A robot's head nods on a micro servo, but the servo's shaft must carry torque only. This part takes the head's weight on that side. Its datum is the shaft axis and the underside of the servo's ears.

- The servo's case is 22.8 by 12.2 mm, its shaft 6.1 mm from one end. The ears are 2.5 mm thick, with holes at -19.2 and 8.6 along its length. The collar round the shaft ends at 10.8.
- The same two 2 mm screws go on through the ears into the neck.
- A ring fixed in the head turns on this part between heights 14.05 and 16.9. Its bore is 11.2 mm.
- A hub on the servo's shaft, up to 7.35 mm across, passes through the middle without touching.
- The load is 35 N along the servo's length when a child leans on the head, or 25 N across it from a poke.
- 10,000 a year.

The load has to go round the shaft, so I bridge the servo and put a hollow trunnion on top. The trunnion is 11 mm outside and runs 0.1 mm free in the head's ring. Its 7.8 mm bore leaves the hub at least 0.2 mm each way.

The feet stand on the servo's ears, 2 mm thick, and share its screws. The poke is the screws' worst case: 25 × 13 = 325 N·mm, held over the 6.1 mm from the screws to the ears' edge, or 53 N on the pair. The trunnion itself sees under 1 MPa, so stiffness matters more than strength. That is why I take glass-filled nylon.

Side walls of about 1.7 mm pass the servo's case with 0.2 mm to spare, and a 2.6 mm roof clears its collar by 0.5 mm. The bridge is open above both feet, so a screwdriver reaches straight in. Pocket and bore are formed by the mould's core without a slide.

CAD program (build123d, mm):

```python
"""Pivot bracket. A bridge over the tilt servo, on the same two screws. Its hollow trunnion carries the head, so that the servo's shaft takes only torque."""

import math
from build123d import *

DRAFT = 0.6  # ribs, bosses and bores of the mouldings, degrees
SMALL = 2
PLATE = 2
SERVO_LONG = 22.8
SERVO_WIDE = 12.2
SERVO_AXIS = 6.1
SERVO_EAR_T = 2.5
SERVO_HOLES = (-19.2, 8.6)
SERVO_COLLAR = 10.8
BRACKET_ENDS, BRACKET_HALF, BRACKET_TOP, SLEEVE_BORE, SLEEVE_D, SLEEVE_TOP = (-23, 12.4), 8, 13.9, 7.8, 11, 16.9  # the pivot bracket over the servo, and its hollow trunnion


def stud(at, way, length, d, draft=DRAFT):
    """A boss or a core pin, d across where it starts, that widens by its draft along way."""
    plane = Plane(at, z_dir=way)
    if not draft:
        return Solid.make_cylinder(d / 2, length, plane)
    return Solid.make_cone(d / 2, d / 2 + length * math.tan(math.radians(draft)), length, plane)


UP = (0, 0, 1)
DOWN = (0, 0, -1)

(low, high), foot = BRACKET_ENDS, SERVO_EAR_T + PLATE
middle, half = SERVO_AXIS - SERVO_LONG / 2, SERVO_WIDE / 2 + 0.2
with BuildPart() as bracket:
    with BuildSketch(Plane.XY.offset(SERVO_EAR_T)):
        with Locations(((low + high) / 2, 0)):
            RectangleRounded(high - low, 2 * BRACKET_HALF, 1)
    extrude(amount=BRACKET_TOP - SERVO_EAR_T, taper=DRAFT)
    with BuildSketch(Plane.XY.offset(SERVO_EAR_T)):
        with Locations((middle, 0)):
            Rectangle(SERVO_LONG + 0.4, 2 * half)
    extrude(amount=SERVO_COLLAR + 0.5 - SERVO_EAR_T, taper=DRAFT, mode=Mode.SUBTRACT)
    with BuildSketch(Plane.XY.offset(foot)):  # open over the feet, for the screws
        with Locations(*[(middle + s * (SERVO_LONG / 2 + 4.9), 0) for s in (1, -1)]):
            Rectangle(10, 2 * half - 1)
    extrude(amount=BRACKET_TOP - foot, taper=-DRAFT, mode=Mode.SUBTRACT)
    add(stud((0, 0, BRACKET_TOP), UP, SLEEVE_TOP - BRACKET_TOP, SLEEVE_D, 0))
    chamfer(bracket.faces().sort_by(Axis.Z)[-1].edges(), 0.3)
    add(stud((0, 0, SLEEVE_TOP), DOWN, SLEEVE_TOP - SERVO_COLLAR, SLEEVE_BORE), mode=Mode.SUBTRACT)
    add([stud((x, 0, SERVO_EAR_T), UP, PLATE, SMALL + 0.1, 0) for x in SERVO_HOLES], mode=Mode.SUBTRACT)

result = bracket.part
```
